A 3 mm sensor cable lies in a channel in the base of a small linear slide, and it must not creep or rise into the moving carriage. Design the piece that holds it down.

Take the centre of an M3 thread in the base as the datum. The channel runs parallel to the travel, 7 mm wide and 2.5 mm deep, with its centreline 9 mm to one side of the thread. Guide blocks pass overhead, 3.3 mm above the base's surface, nowhere nearer than 8 mm to the thread's line. Inside that distance there is ample height for a screw head. Rails stand 17.5 mm away on both sides.

The cable sees only light tugs. The air carries metal dust. Each slide uses two, so 1,200 a year.

A flat strip is enough, because the channel is 0.5 mm shallower than the cable. Screwed down flat, the strip squeezes the cable by a sixth and needs no bend.

I cut it by laser from 2.5 mm DC01 sheet and blacken it. At that thickness it passes 0.8 mm under the guide blocks.

The strip is 10 mm wide and 19 long, with R1.5 corners. Its 3.4 mm hole is 5 mm from one end. From the hole it reaches 14 mm across the channel, whose far edge is at 12.5, so it rests on 1.5 mm of base beyond. The screw's head then stays on the thread's line, where there is height for it.

The model, in CadQuery:

```python
"""Cable clamp. Bridges the cable channel; the origin is under its screw."""

import cadquery as cq

CLEAR = {3: 3.4, 4: 4.5, 6: 6.6}  # clearance holes
CLAMP_W = 10
CLAMP_T = 2.5
CLAMP_BACK = 5
CLAMP_REACH = 14
CLAMP_R = 1.5

clamp = (
    cq.Workplane("XY")
    .center(0, (CLAMP_BACK - CLAMP_REACH) / 2)
    .rect(CLAMP_W, CLAMP_BACK + CLAMP_REACH)
    .extrude(CLAMP_T)
    .edges("|Z")
    .fillet(CLAMP_R)
    .cut(cq.Workplane("XY").circle(CLEAR[3] / 2).extrude(CLAMP_T))
)

result = clamp
```
